Every roller and idler of a tracked mower turns on a fixed shaft, ten to a machine and 2000 a year, and one shaft should suit them all. It carries two bearings of 20 mm bore and 14 mm width, whose inner faces must be 48 mm apart. Outside each bearing sits a loose ring 13.8 mm long. Then come the side plates, 6.35 mm thick and 104 mm apart before the bolts draw them in, each with a 12.5 mm hole on the axis and reached only from outside. Tightening must clamp plates, rings and bearings into one solid stack. The worst load is at the idler, where the track's spring can push with 6.6 kN, shared by the two bearings. It works in mud and water.

To set the bearings 48 mm apart, the middle is left at 26 mm diameter and that length, and its shoulders locate the inner rings. The ends are 19.99 mm for a close sliding fit.

The stack over bearings and rings is 103.6 mm long, and the shaft only 103.1 mm. Its ends stay 0.25 mm short of the plates, so the bolts squeeze the stack and not the shaft. Both ends are tapped M12, 22 mm deep, because bolts can come only from outside.

The weakest section is under a bearing, where the thread hollows the shaft. There 3.3 kN at 24 mm from the plate's middle gives 79 N m, and over 682 mm³ that is 116 MPa. The bolts pull on the same section: an M12 of class 8.8, fully tightened, brings about 40 kN, and over 201 mm² that is 199 MPa more. The sum of 315 MPa is too much for normalised C45, which yields at about 305 MPa. So the bar must be C45 quenched and tempered, which yields at 430 MPa. The shaft is symmetrical, so it can't go in the wrong way round. It is turned from bar and zinc plated against the wet. The 19.99 mm is the size over the zinc: with 8 µm a side, the ends are turned to 19.974 mm.

The part in build123d (millimetres):

```python
"""Axle."""

from functools import cache
from build123d import *

COAT_PLAY = 0.4  # the stack of bearings and rings slips in between welded, powder-coated plates, and the bolts draw these up to it
SIDES = (-1, 1)  # left, right
CHEEK_GAP = 104
B6204 = (20, 47, 14)  # bore, outside, width
BEARING_IN = 24  # from a wheel's middle to its bearings
BEARING_OUT = BEARING_IN + B6204[2]


def both_ends(half):
    """A profile that is symmetric about z = 0, from its upper half."""
    return [(r, -z, *fillet_r) for r, z, *fillet_r in reversed(half)] + half


SPACER_L = (CHEEK_GAP - COAT_PLAY) / 2 - BEARING_OUT
AXLE_END = BEARING_OUT + SPACER_L - 0.25
AXLE_OUT = both_ends([(13, BEARING_IN), (B6204[0] / 2 - 0.005, BEARING_IN), (B6204[0] / 2 - 0.005, AXLE_END - 1), (B6204[0] / 2 - 1, AXLE_END)])
AXLE_TAP, AXLE_CORE, AXLE_DRILL = 22, 10.2, 28


def outline(*corners):
    """A polygon; a corner with a third number is rounded to that radius."""
    with BuildSketch() as sketch:
        Polygon(*[c[:2] for c in corners], align=None)
        for x, y, r in (c for c in corners if len(c) == 3):
            fillet(sketch.vertices().sort_by_distance((x, y, 0))[0], r)
    return sketch.sketch


def turned(outside, bore=None):
    """The half section of a turned piece, ready to revolve about z."""
    bore = bore or [(0, outside[0][1]), (0, outside[-1][1])]
    return Plane.XZ * outline(*outside, *reversed(bore))


def drilled(d, depth, core=None, core_depth=None):
    """The half section of a blind hole from z = 0 downward, with the drill's point; a tapped one has a longer core."""
    core, core_depth = core or d, core_depth or depth
    steps = [(d / 2, -depth), (core / 2, -depth)] if core < d else []
    return Plane.XZ * outline((0, 0), (d / 2, 0), *steps, (core / 2, -core_depth), (0, -core_depth - 0.3 * core))


CUT = Mode.SUBTRACT


@cache
def make_axle():
    with BuildPart() as axle:
        revolve(turned(AXLE_OUT), Axis.Z)
        for s in SIDES:  # M12 at both ends
            revolve(Plane((0, 0, s * AXLE_END), z_dir=(0, 0, s)) * drilled(12, AXLE_TAP, AXLE_CORE, AXLE_DRILL), Axis.Z, mode=CUT)
    return axle.part


result = make_axle()
```
